- Carries the front camera (0.2 kg) on a duct crawler's deck; 120 a year.
- Datum: deck top. x from the vehicle's centreline, y aft from the deck's front edge.
- The deck, 3 mm thick, reaches to x 36 over the first 18 mm, then to x 51.
- Screws come up through the deck: M4 x 10 at (13, 5), M3 x 10 at (13, 14). A 4 mm dowel stands at (24, 5), 7 mm high.
- The camera's flat underside is 14 mm up and covers x 12.5 to 60.5, y 1 to 35. It has two M4 threads at (27.5, 17) and (45.5, 17), 7 mm deep and open into its sealed room, for M4 x 10 cap screws.
- A moving chain runs outboard of x 53.3. A lamp stands inboard of x −3.
- The depot removes camera and foot together, from below.
- Rental handling, damp and dust.

The camera sits half beside the deck, so the foot has to step sideways as it rises. I mill it from 6061-T6 in three levels and anodise it.

The base stands on the deck from x 7 to 36. From 5.5 mm up, a shelf widens to x −2 and 52, which leaves 1.3 mm to the chain. A pad from x 19 to 52 then rises to the camera at 14 mm.

The camera's screws go in from underneath before the foot is mounted. Their 8 mm counterbores end at 10 mm, so 4 mm of metal lies under each head and 6 mm of an M4 x 10 reaches the camera's 7 mm threads. These open into the camera, so the screws are set with thread locker, which keeps the damp out.

The deck's two screws find threads through 8.5 mm of metal at x 13, beside the pad. The dowel, 11 mm to the side, sets the foot's place, and the tightened screws hold the direction in which the camera looks. The front has a pocket down to 3.8 mm around the dowel.

The model, in CadQuery:

```python
"""Camera foot. z = 0 is the deck's top; y = 0 lies 103 mm aft of the deck's front edge."""

import cadquery as cq

CLEARANCE = {2: 2.2, 2.5: 2.9, 3: 3.4, 4: 4.5}
FRAME_Z, FRAME_H = 37, 29  # the hull under the deck: its middle above the floor, and its height
SHEET_T = 3
DECK_Z = FRAME_Z + FRAME_H / 2
DECK_TOP = DECK_Z + SHEET_T
CAMERA_Z = 92.5
FRONT_CAMERA_AT = (36.5, -105)
BODY = 48
BODY_SCREWS = [(-9, 19), (9, 19)]  # across and deep
PLINTH_H = CAMERA_Z - BODY / 2 - DECK_TOP
FOOT_Y, FOOT_X, SHELF_X, PAD_X = (-103, -68.5), (7, 36), (-2, 52), (19, 52)
SHELF_Z, PAD_FRONT_Y, FOOT_R = (5.5, 8.5), -92, 2
LEDGE_X, LEDGE_Z, LEDGE_R = (17, 33), 3.8, 3.5
FOOT_SCREW, FOOT_DOWEL, FOOT_DOWEL_D = (13, -98), (24, -98), 4
FOOT_SUNK_SCREW = (13, -89)  # both screws stand ahead of the front axles' tube, which lies under the deck, so a key reaches them
FOOT_BORE_D, FOOT_BORE_Z = 8, 10


def under_front_camera(x, deep):
    return FRONT_CAMERA_AT[0] + x, FRONT_CAMERA_AT[1] + deep


def bore(points, d, depth):
    """Round tools that stand on z = 0."""
    return cq.Workplane("XY").pushPoints(points).circle(d / 2).extrude(depth)


def patch(x0, x1, y0, y1, z, height, radius):
    return (
        cq.Workplane("XY", origin=((x0 + x1) / 2, (y0 + y1) / 2, z))
        .rect(x1 - x0, y1 - y0)
        .extrude(height)
        .edges("|Z")
        .fillet(radius)
    )


body_screws = [under_front_camera(*p) for p in BODY_SCREWS]

foot = (
    patch(*FOOT_X, *FOOT_Y, 0, SHELF_Z[0], FOOT_R)
    .union(patch(*SHELF_X, *FOOT_Y, SHELF_Z[0], SHELF_Z[1] - SHELF_Z[0], FOOT_R))
    .union(patch(*PAD_X, PAD_FRONT_Y, FOOT_Y[1], SHELF_Z[1], PLINTH_H - SHELF_Z[1], FOOT_R))
    .cut(patch(*LEDGE_X, FOOT_Y[0] - 2 * LEDGE_R, PAD_FRONT_Y - 1, LEDGE_Z, PLINTH_H, LEDGE_R))
    .cut(bore([FOOT_SCREW], 4, SHELF_Z[1]))
    .cut(bore([FOOT_SUNK_SCREW], 3, SHELF_Z[1]))
    .cut(bore([FOOT_DOWEL], FOOT_DOWEL_D, LEDGE_Z))
    .cut(bore(body_screws, CLEARANCE[4], PLINTH_H))
    .cut(bore(body_screws, FOOT_BORE_D, FOOT_BORE_Z))
)

result = foot
```
